Needed: 1,500 a year of the body of a 200 W servo motor that drives a robot's shoulder gear. It holds stator and front bearing in line and passes the motor's heat on. Datum: the mounting face, z positive to the rear.
- Gear adapter: pilot bore 50 mm, 3.2 deep; twelve M3 screws on a 62 mm circle, the first at 15°. Their heads, 5.5 across, bear on this piece and also clamp the gear.
- Front bearing 12 x 24 x 6, from z = −1 to 5; inner ring 15.8 outside.
- Stator 50 x 32, bonded, from z = 10.5; end turns 45.6 across and 4.5 long at both ends.
- Rear bell: spigot 50 x 8, shoulder at z = 56; two radial M2.5 screws at −60° and 120°, z = 51.5. The one at −60° also clamps the earth tag, 4.8 across, to the outside of this piece; the motor runs on 200 V.
- Power leads leave through a 4 mm stub at −13°, z = 45.8.
- The motor goes in through a 71 mm hole.
- Torque 0.64 N m rated, three times that at peak.

The stator's heat has to leave through this wall, so I choose aluminium, 6061-T6, turned and anodised black. The anodic layer insulates, so a spot 6 mm across round the screw hole at −60° is masked and stays bare for the earth tag. The body is 55 mm outside with a 50.05 bore: a wall of about 2.5 mm and a thin bond line.

All bores narrow toward the front, so they are cut from the rear in one clamping and share an axis. The stator stops on a ledge 1.2 mm wide, where the bore drops to 47.6. That still clears the end turns by 1 mm. Next comes the bearing seat, 23.99, a light press fit, and then a 2 mm lip with a 17.8 hole, which holds the outer ring and clears the inner one.

The pilot is 49.99 mm and 3 long, so it centres without bottoming. The flange is 69.8 across and 4 thick; it passes the 71 hole. At 62 mm the screw heads clear the body by 0.75 mm.

The model, in CadQuery:

```python
"""Large motor housing."""

import cadquery as cq

BOND = 0.05
EDGE = 0.5
REGISTER, GRIP = 0.01, 0.01  # play of the pilots that centre a strain wave gear; interference of a bearing in aluminium
CLEAR = {2.5: 2.9, 3: 3.4}

# bearing 6901
bearing_od = 24
bearing_width = 6
bearing_inner = 15.8  # outside of the inner ring

PILOT_HIGH = 3
MOTOR_FLANGE = 4
BELL_SPIGOT = 7
BELL_SCREW_ANGLES = (-60, 120)
POWER_SOCKET_ANGLE = -13  # one row of four pins at 3 mm, on the housing
SOCKET_STUB = 4

od = 55
stator = 50
stack = 32
end_turns = 4.5
flange = 69.8
pcd = 62

front = bearing_width - 1  # inner face of the front bearing
stack_z = front + 1 + end_turns
bell_z = stack_z + stack + end_turns + 1
joint_z = bell_z + BELL_SPIGOT + bearing_width - 5  # where housing and bell meet
power_socket_z = bell_z - SOCKET_STUB / 2 - 0.2  # at the rear end turns

# radii of the half section
bore = bearing_inner / 2 + 1
pilot = (50 - REGISTER) / 2
seat = (stator + BOND) / 2
room = (stator - 2.4) / 2
pocket = (bearing_od - GRIP) / 2


def radial(angle, z, d):
    """A drill from the axis out through the wall."""
    return (
        cq.Workplane("YZ", origin=(0, 0, z))
        .circle(d / 2)
        .extrude(od)
        .rotate((0, 0, 0), (0, 0, 1), angle)
    )


housing = (
    cq.Workplane("XZ")
    .polyline([
        (bore, -PILOT_HIGH),
        (pilot - EDGE, -PILOT_HIGH),
        (pilot, -PILOT_HIGH + EDGE),
        (pilot, 0),
        (flange / 2, 0),
        (flange / 2, MOTOR_FLANGE),
        (od / 2, MOTOR_FLANGE),
        (od / 2, joint_z),
        (seat + 0.3, joint_z),
        (seat, joint_z - 0.3),
        (seat, stack_z),
        (room, stack_z),
        (room, front),
        (pocket + 0.3, front),
        (pocket, front - 0.3),
        (pocket, front - bearing_width),
        (bore, front - bearing_width),
    ])
    .close()
    .revolve(360, (0, 0, 0), (0, 1, 0))
)

# flange screws
housing = housing.cut(
    cq.Workplane("XY")
    .polarArray(pcd / 2, 15, 360, 12)
    .circle(CLEAR[3] / 2)
    .extrude(MOTOR_FLANGE)
)

# power socket
housing = housing.cut(radial(POWER_SOCKET_ANGLE, power_socket_z, SOCKET_STUB))

# bell screws
for a in BELL_SCREW_ANGLES:
    housing = housing.cut(radial(a, bell_z + BELL_SPIGOT / 2, CLEAR[2.5]))

result = housing
```
